Dirt enters our pool cleaner through this removable piece in its belly; the owner takes it off with a screwdriver to clear a jam. We need 60,000 a year.

Datum: centre line, y to the tail, z up from the pool floor.

- **Belly:** a recess x ±41.3, y −29.3 to 55.3, from z 12 up to 15. Inside it the way is open for x ±38, y −29 to 36. The floor ahead of the recess is 3 mm thick. Three round grooves in the belly, 1.2 mm deep and of 55 mm radius, run on outward from the recess, on lines from (0, 6) at −17°, 90° and 197° to the x axis.
- **Screw:** 4.2 mm, from below, at (0, 43).
- **Turbine inlet:** a pipe of 32 mm bore and 37 mm outside, centred on (0, 6), starts at z 44.
- **Obstacle:** an axle bearing 20 mm across lies along x at y −23, z 36.

Stones up to 25 mm must pass. The turbine beyond passes 28 mm, so nothing larger may enter. Low pressure pulls the cover down with about 3 N. It meets grit, chlorine and salt, and nothing, the screw's head included, may hang more than 3 mm below the belly.

The owner should face one screw only. Two lips at the front hook over the belly's floor, and a single screw holds the rear, which is ample for 3 N. The cover is an ABS moulding with a 3 mm plate flush with the belly.

The throat narrows from 36 mm at its mouth to 28 mm at its neck. A 25 mm stone passes the throat, and a stone wider than 28 mm stops where the owner can see it. But the belly stands only 12 mm above the pool floor and the grooves add 1.2 mm, so a stone thicker than about 13 mm does not get to the throat. For round stones of 25 mm the need is missed by some 12 mm at the belly, and by some 14 mm at the flap ahead of it, which lifts only to 11 mm above the pool floor. No cover can cure this, because the belly round the recess stands at 12 mm too and stops the stone first. The brief's belly height and its 25 mm stone can't both stand, so the lead engineer has to choose before the cover is made. Either the cleaner takes only stones up to about 11 mm, which is all that the flap lets in, or longer legs lift the whole body, turbine inlet and axle bearing included, by 15 mm. Only the lift meets the need, and we advise it. The belly then stands at 27 mm and clears the stone by 2 mm from the front too, where no groove helps. The flaps ahead and behind must reach down 15 mm farther and swing up clear of a 25 mm stone. The pods and wings at the sides must reach down 15 mm farther as well, or they stand at least 18 mm above the pool floor and the low pressure under the belly leaks away. The cover's own shape suits either choice, since recess, inlet and bearing rise together. The model below keeps to the brief, with the belly at 12 mm and the inlet at 44 mm, so the need stays missed until the lift is made. The pipe ends 0.3 mm short of the inlet, and its 28 mm bore opens into 32 mm, so there is no step facing the flow.

Three channels in the underside lead water and dirt to the throat from both sides and the rear. Shallow grooves, 1.2 mm deep, carry them on to the plate's edges. The pipe is about 35 mm across outside near the axle, which keeps it clear of the bearing. Two finger grips stand 1 mm below the plate.

The model, in CadQuery:

```python
"""Throat cover."""

from math import cos, radians, sin, tan
import cadquery as cq

DRAFT = 0.6
PLAY = 0.3
SCREW_CLEAR = 4.8
SCREW_WELL = 9
THROAT_Y = 6
INLET_Z = 44
BELLY_Z = 12
HATCH_HALF, HATCH_FRONT, HATCH_REAR, HATCH_SCREW_Y = 41, -29, 55, 43
THROAT_MOUTH, THROAT_NECK = 36, 28  # the neck is no wider than the channel between the turbine's hub and its chamber
GROOVE_D, GROOVE_DEPTH, GROOVE_WAYS = 110, 1.2, (-17, 90, 197)

HATCH_SCREW_Z = BELLY_Z + GROOVE_DEPTH + 0.1

top, centre, mouth, neck = BELLY_Z + 3, (0, THROAT_Y, 0), THROAT_MOUTH / 2, THROAT_NECK / 2
channels = [
    (0, -6), (38, -17.5), (38, 6), (11, 15), (11, 38),
    (-11, 38), (-11, 15), (-38, 6), (-38, -17.5),
]


def channel_block(z, half, front, rear, margin=0):
    """The channels from z upwards, kept within a funnel and a drafted box."""
    height = top + 8 - z
    outline = cq.Workplane("XY", origin=(0, 0, z)).polyline(channels).close()
    if margin:
        outline = outline.offset2D(margin, "intersection")
    bounds = (
        cq.Workplane("XY", origin=(0, (front + rear) / 2, z))
        .rect(2 * half, rear - front)
        .extrude(height, taper=DRAFT)
    )
    funnel = cq.Solid.makeCone(35.5, 12, 7, cq.Vector(0, THROAT_Y - 1, z))
    return outline.extrude(height, taper=3).intersect(bounds).intersect(cq.Workplane(obj=funnel))


def belly_grooves():
    """Three shallow round grooves run from the throat across its cover to the edges of the belly."""
    start = cq.Vector(0, THROAT_Y, BELLY_Z + GROOVE_DEPTH - GROOVE_D / 2)
    return [
        cq.Solid.makeCylinder(GROOVE_D / 2, 75, start, cq.Vector(cos(radians(way)), sin(radians(way)), 0))
        for way in GROOVE_WAYS
    ]


hatch = cq.Sketch().rect(2 * HATCH_HALF, HATCH_REAR - HATCH_FRONT).vertices().fillet(4).reset()
cover = (
    cq.Workplane("XY", origin=(0, (HATCH_FRONT + HATCH_REAR) / 2, top))
    .placeSketch(hatch)
    .extrude(BELLY_Z - top, taper=DRAFT)
)
cover = cover.union(channel_block(top, 37.5, -28, 35.5, margin=2.6))

throat_wall = (
    cq.Workplane("XZ", origin=centre)
    .polyline([
        (0, top), (mouth + 2.8, top), (mouth + 2.6, top + 4),
        (neck + 3.6, 29), (neck + 3.4, INLET_Z - PLAY), (0, INLET_Z - PLAY),
    ])
    .close()
    .revolve(360, (0, 0, 0), (0, 1, 0))
)
cover = cover.union(throat_wall)

# three shallow channels lead the water to the throat
cover = cover.cut(channel_block(BELLY_Z, 35, -25.5, 33))
for groove in belly_grooves():
    cover = cover.cut(cq.Workplane(obj=groove))

bore = (
    cq.Sketch()
    .polygon([
        (0, BELLY_Z), (mouth + 0.1, BELLY_Z), (mouth, top + 2.5),
        (neck + 0.2, 28), (neck, INLET_Z), (0, INLET_Z), (0, BELLY_Z),
    ])
    .vertices(cq.selectors.NearestToPointSelector((neck + 0.2, 28, 0)))
    .fillet(10)
    .reset()
)
cover = cover.cut(
    cq.Workplane("XZ", origin=centre).placeSketch(bore).revolve(360, (0, 0, 0), (0, 1, 0))
)

# finger grips
grip = cq.Sketch().rect(7, 16).vertices().fillet(3.4).reset()
for x in (31, -31):
    cover = cover.union(
        cq.Workplane("XY", origin=(x, 27, BELLY_Z)).placeSketch(grip).extrude(-1, taper=30)
    )

# lips that hook over the chassis floor
cover = cover.union(
    cq.Workplane("XY", origin=(0, HATCH_FRONT, top))
    .pushPoints([(22, 0), (-22, 0)])
    .rect(10, 6)
    .extrude(2.4, taper=DRAFT)
)

# screw hole and the well for its head
slope = tan(radians(DRAFT))
screw_hole = (
    cq.Workplane("XZ", origin=(0, HATCH_SCREW_Y, 0))
    .polyline([
        (0, BELLY_Z),
        (SCREW_WELL / 2 + (HATCH_SCREW_Z - BELLY_Z) * slope, BELLY_Z),
        (SCREW_WELL / 2, HATCH_SCREW_Z),
        (SCREW_CLEAR / 2 + (top - HATCH_SCREW_Z) * slope, HATCH_SCREW_Z),
        (SCREW_CLEAR / 2, top),
        (0, top),
    ])
    .close()
    .revolve(360, (0, 0, 0), (0, 1, 0))
)
cover = cover.cut(screw_hole)

result = cover
```
